- Two of these per aircraft, 10,000 a year, hold up the cabin floor under the inner edges of the two seats.
- Each runs fore and aft between two cross members whose facing sides are 317 mm apart.
- Heights are measured down from the floor's underside. The front member's face runs from 0 to 110 mm, the rear one's from 9 to 102 mm. Both members have corners of 6 mm radius within these heights.
- The 2 mm aluminium floor is bonded on top and must lie flat.
- A belly sheet closes the space at 110 mm.
- Load: half of one 90 kg occupant in a landing at 4.9 g, or 2.2 kN, spread along the bearer or at worst all in its middle.
- The frame is aluminium and is welded in a jig.

At worst 2.2 kN stands in the middle of a 317 mm span: 2,200 × 0.317 / 4 = 174 N m. A 40 mm square box with a 2 mm wall has a section modulus of about 3,330 mm³, so it sees about 52 MPa. Beside welds 6061 keeps about 110 MPa, and the load spread by the seat halves the stress.

An open angle would weigh less, but it twists when the seat's edge loads it off centre. The box also gives the floor a flat 28 mm strip to bond to, between its rounded corners.

The bearer is a plain square-sawn length in 6061-T6, like the members it joins. Its top is flush with the floor's underside. At the rear it meets the cross member's flat face over the lower 25 mm of its height, below that member's rounded corner, enough to weld both sides and the bottom. It needs no holes.

The model, in build123d:

```python
"""Seat bearer: z runs aft from the front member's face and y down; the origin is in the middle of the section, 20 mm below the floor's underside."""

import math
from collections import namedtuple
from build123d import *

Arm = namedtuple("Arm", "joint motor dihedral fold hinge_side")
ARMS = {"front": Arm((565, 230, 1915), (1375, -1005, 1960), 0, 145, 1),
        "side": Arm((700, 1565, 1563), (2040, 1255, 1770), 8.5, 75, -1),
        "rear": Arm((590, 2680, 1915), (1335, 3530, 1960), 0, 152, -1)}
LEAD_IN = 0.5  # chamfer of bores, pins and spigots
PITCH = {3: 0.5, 4: 0.7, 5: 0.8, 6: 1, 8: 1.25, 10: 1.5, 12: 1.75, 16: 2}  # ISO 261 coarse
CLEAR = {3: 3.4, 4: 4.5, 5: 5.5, 6: 6.6, 8: 9, 10: 11, 12: 13.5}  # ISO 273 medium
X = Vector(1, 0, 0)
Y = Vector(0, 1, 0)
Drilled = namedtuple("Drilled", "kind d depth at along")  # kind: plain, blind, sunk, reamed, tapped or tapped through
ROOT_TAPER_END = 195
BEAM_W = 70
BEAM_H = 90
BEAM_WALL = 5
BEAM_R = 6
SPAR_SCREW_X = -235
POST_X, POST_Y, POST_D = 170, (1275, 1730), 60  # the four posts under the roof
FRAME_Z = (692, 802)
FLOOR_T = 2
Leg = namedtuple("Leg", "pivot offset splay tubes start rung kink stack")  # stack: the right leg stows under the left one, so many degrees short of level
LEGS = {"front": Leg(582, 72, 29, (42, 510), 55, 291, (210, 30), 8), "rear": Leg(536, 54, 34, (1297, 1680), 115, 246, (140, 25), 12)}
BRACKET_REACH = 50
RAIL, NOSE_BEAM_Y, MID_BEAM_Y, RAIL_END = (60, 8), (-28, 12), (560, 610), 1798  # channel: flange, wall
NOSE_HALF, CROSS_BEAM_Y, FRAME_WALL, POST_WALL, RAIL_PLAY = 574, (957, *POST_Y), 4, 3, 1
SPAR_WEB = 5
SPAR_FLANGE = 12
SPAR_CHAMFER = 4
SIDE_SPAR_W = BEAM_W + 1.4  # its middle lies a little rolled
SIDE_SPAR_Y = POST_Y[1] - (POST_D + SIDE_SPAR_W) / 2
SPAR_CAP_T = 6
BEARER = (40, 2)
BELT_STUB = (40, 3, 150)  # height, wall, length
LONGERON_Y = (690, 2320)
SHOULDER_H = 80
BULKHEAD_Y = POST_Y[0] - POST_D / 2
ROOF_SCREW_X = 80
SEAT_X = 280
STRAP_X = (-55, 55)
LAP_ANCHOR = (180, 1020)
PEDESTAL = (64, 44, 135, 1470)
SCREEN_AT = 1290
PEDESTAL_FOOT, PEDESTAL_SCREW_Y = (240, 110, 8), (95, 175)


def sin(angle):
    return math.sin(math.radians(angle))


def tan(angle):
    return math.tan(math.radians(angle))


def corners_of(points):
    """Each corner (x, y[, radius]) with the directions toward the corners before and after it."""
    spots = [Vector(p[0], p[1]) for p in points]
    for k, (p, spot) in enumerate(zip(points, spots)):
        yield spot, (spots[k - 1] - spot).normalized(), (spots[(k + 1) % len(spots)] - spot).normalized(), p[2] if len(p) > 2 else 0


def winding(points):
    return math.copysign(1, sum(a[0] * b[1] - a[1] * b[0] for a, b in zip(points, [*points[1:], points[0]])))


def profile(points, plane=Plane.XY):
    """A sketch through corners (x, y[, radius]); it faces along the plane's normal."""
    runs = []
    for spot, back, on, radius in corners_of(points[::int(winding(points))]):
        half = back.get_angle(on) / 2
        runs.append([spot + back * (radius / tan(half)), spot + (back + on).normalized() * (radius / sin(half) - radius), spot + on * (radius / tan(half))] if radius else [spot])
    edges = []
    for run, following in zip(runs, [*runs[1:], runs[0]]):
        if len(run) == 3:
            edges.append(Edge.make_three_point_arc(*map(plane.from_local_coords, run)))
        if (following[0] - run[-1]).length > 1e-6:
            edges.append(Edge.make_line(plane.from_local_coords(run[-1]), plane.from_local_coords(following[0])))
    return Face(Wire(edges))


def inset(points, by):
    """The same outline, smaller all round."""
    moved, way = [], winding(points)
    for spot, back, on, radius in corners_of(points):
        convex = math.copysign(1, on.cross(back).Z * way)
        spot += (back + on).normalized() * (convex * by / sin(back.get_angle(on) / 2))
        moved.append((spot.X, spot.Y, max(radius - convex * by, 0) if radius else 0))
    return moved


def oblong(x0, x1, y0, y1, radius=0):
    return [(x0, y0, radius), (x1, y0, radius), (x1, y1, radius), (x0, y1, radius)]


def centred(length, width, radius=0):
    return oblong(-length / 2, length / 2, -width / 2, width / 2, radius)


def both_sides(points):
    """Half an outline, mirrored about x = 0."""
    return [*points, *[(-p[0], *p[1:]) for p in points[::-1] if p[0]]]


def lathe(points):
    """Half section for a revolve about z, from corners (diameter, z[, radius])."""
    return profile([(p[0] / 2, *p[1:]) for p in points], Plane.XZ)


def holes(kind, d, depth, places, along):
    return [Drilled(kind, d, depth, Vector(at), along) for at in places]


def drilling(drilled):
    """The room of each hole; reamed ones have a lead-in, blind threads are drilled three pitches deeper and end in the drill's point."""
    rooms = []
    for hole in drilled:
        mouth = [(hole.d + 2 * LEAD_IN, 0), (hole.d, LEAD_IN)] if hole.kind == "reamed" else [(hole.d, 0)]
        steps = [(0, 0), *mouth, (hole.d, hole.depth)]
        if hole.kind == "tapped":
            core = hole.d - PITCH[hole.d]
            steps += [(core, hole.depth), (core, hole.depth + 3 * PITCH[hole.d])]
        point = 0.3 * steps[-1][0] if hole.kind in ("tapped", "blind") else 0
        rooms.append(Plane(hole.at, z_dir=hole.along) * Solid.revolve(lathe([*steps, (0, steps[-1][1] + point)]), 360, Axis.Z))
    return rooms


def arm_frame(kind, side=1):
    """Origin in the joint face, x level toward the motor, z up."""
    (x0, y0, z0), (x1, y1, _) = ARMS[kind].joint, ARMS[kind].motor
    return Location((side * x0, y0, z0), (0, 0, math.degrees(math.atan2(y1 - y0, side * (x1 - x0)))))


FLOOR_Z = FRAME_Z[1] + FLOOR_T
Beam = namedtuple("Beam", "width height wall length mitre", defaults=(0,))
FRAME_H = FRAME_Z[1] - FRAME_Z[0]
RAIL_X = {kind: leg.pivot - BRACKET_REACH for kind, leg in LEGS.items()}
RAIL_Y = {"front": (NOSE_BEAM_Y[1], MID_BEAM_Y[0]), "rear": (MID_BEAM_Y[1], RAIL_END)}
BEARER_Y = {"Footwell bearer": RAIL_Y["front"], "Seat bearer": (MID_BEAM_Y[1], CROSS_BEAM_Y[0] - POST_D / 2),
            "Belt bearer": (CROSS_BEAM_Y[0] + POST_D / 2, BULKHEAD_Y), "Bay bearer": (POST_Y[0] + POST_D / 2, POST_Y[1] - POST_D / 2)}
ROOF_BEAM_Z = ARMS["front"].joint[2]


def joint_frame(kind, side=1):
    return arm_frame(kind, side) * Rot(0, -ARMS[kind].dihedral, 0)


def spar_frame(kind, side=1):
    """A spar starts in its root fitting's socket and runs inward."""
    return joint_frame(kind, side) * Location(Plane((-ROOT_TAPER_END, 0, 0), x_dir=Y * side, z_dir=-X))


def spar(kind):
    """Its inner end is mitred to lie on the side of the longeron."""
    plane = Plane(spar_frame(kind))
    run = plane.z_dir.X
    return Beam(BEAM_W, BEAM_H, SPAR_WEB, (POST_X + BEAM_W / 2 - plane.origin.X) / run, math.degrees(math.atan(-plane.x_dir.X / run)))


def chamfered(width, height, corner):
    return both_sides([(width / 2 - corner, -height / 2), (width / 2, corner - height / 2), (width / 2, height / 2 - corner), (width / 2 - corner, height / 2)])


SPAR_SECTION = chamfered(BEAM_W, BEAM_H, SPAR_CHAMFER), chamfered(BEAM_W - 2 * SPAR_WEB, BEAM_H - 2 * SPAR_FLANGE, SPAR_CHAMFER)  # outline and hollow
POST_Z = (FRAME_Z[1] - RAIL[1] - RAIL_PLAY, ROOF_BEAM_Z - BEAM_H / 2 - SPAR_CAP_T)
BEAMS = {"Nose beam": Beam(NOSE_BEAM_Y[1] - NOSE_BEAM_Y[0], FRAME_H, FRAME_WALL, 2 * NOSE_HALF),
         "Middle beam": Beam(MID_BEAM_Y[1] - MID_BEAM_Y[0], FRAME_H, FRAME_WALL, 2 * NOSE_HALF - 20),
         "Cross beam": Beam(POST_D, FRAME_H - 2 * RAIL[1] - RAIL_PLAY, FRAME_WALL, 2 * (RAIL_X["rear"] - RAIL[1] - RAIL_PLAY)),
         "Post": Beam(BEAM_W, POST_D, POST_WALL, POST_Z[1] - POST_Z[0]),
         "Longeron": Beam(BEAM_W, BEAM_H, FRAME_WALL, LONGERON_Y[1] - LONGERON_Y[0]),
         "Tie beam": Beam(BEAM_W, BEAM_H, BEAM_WALL, 2 * POST_X - BEAM_W),
         "Shoulder beam": Beam(BEAM_W, SHOULDER_H, FRAME_WALL, SIDE_SPAR_Y - SIDE_SPAR_W / 2 - POST_Y[0] - POST_D / 2),
         "Front spar": spar("front"), "Rear spar": spar("rear"),
         **{name: Beam(BEARER[0], *BEARER, aft - fore) for name, (fore, aft) in BEARER_Y.items()},
         "Belt stub": Beam(BELT_STUB[0], POST_D, *BELT_STUB[1:]),
         "Screen pedestal": Beam(*PEDESTAL[:2], 2, PEDESTAL[3] - FLOOR_Z - PEDESTAL_FOOT[2])}
SPAR_SCREW_AT = -SPAR_SCREW_X - ROOT_TAPER_END
BEAM_HOLES = {"Tie beam": holes("tapped through", 5, BEAM_WALL, [(0, BEAM_H / 2, BEAMS["Tie beam"].length / 2 + x) for x in (-ROOF_SCREW_X, ROOF_SCREW_X)], -Y),
              "Front spar": holes("plain", CLEAR[10], BEAM_H, [(0, BEAM_H / 2, SPAR_SCREW_AT)], -Y),
              "Rear spar": [Drilled("tapped through", 10, SPAR_FLANGE, Vector(0, way * BEAM_H / 2, SPAR_SCREW_AT), Y * -way) for way in (1, -1)],
              "Footwell bearer": holes("plain", CLEAR[6], BEARER[0], [(0, BEARER[0] / 2, y - NOSE_BEAM_Y[1]) for y in PEDESTAL_SCREW_Y], -Y),
              "Belt bearer": holes("plain", CLEAR[8], BEARER[0], [(0, BEARER[0] / 2, LAP_ANCHOR[1] - BEARER_Y["Belt bearer"][0])], -Y),
              "Belt stub": holes("plain", CLEAR[8], POST_D, [(0, POST_D / 2, SEAT_X + x - POST_X - BEAM_W / 2) for x in STRAP_X], -Y),
              "Screen pedestal": holes("plain", 16, 2, [(0, PEDESTAL[1] / 2, SCREEN_AT - FLOOR_Z - PEDESTAL_FOOT[2])], -Y)}
name = "Seat bearer"

beam = BEAMS[name]
outline = centred(beam.width, beam.height, BEAM_R)
outline, hollow = SPAR_SECTION if name.endswith("spar") else (outline, inset(outline, beam.wall))
with BuildPart() as tube:
    with BuildSketch():
        add(profile(outline))
        add(profile(hollow), mode=Mode.SUBTRACT)
    extrude(amount=beam.length + 2 * beam.width)
    split(bisect_by=Plane((0, 0, beam.length), z_dir=(-tan(beam.mitre), 0, 1)), keep=Keep.BOTTOM)
    if name in BEAM_HOLES:
        add(drilling(BEAM_HOLES[name]), mode=Mode.SUBTRACT)

result = tube.part
```
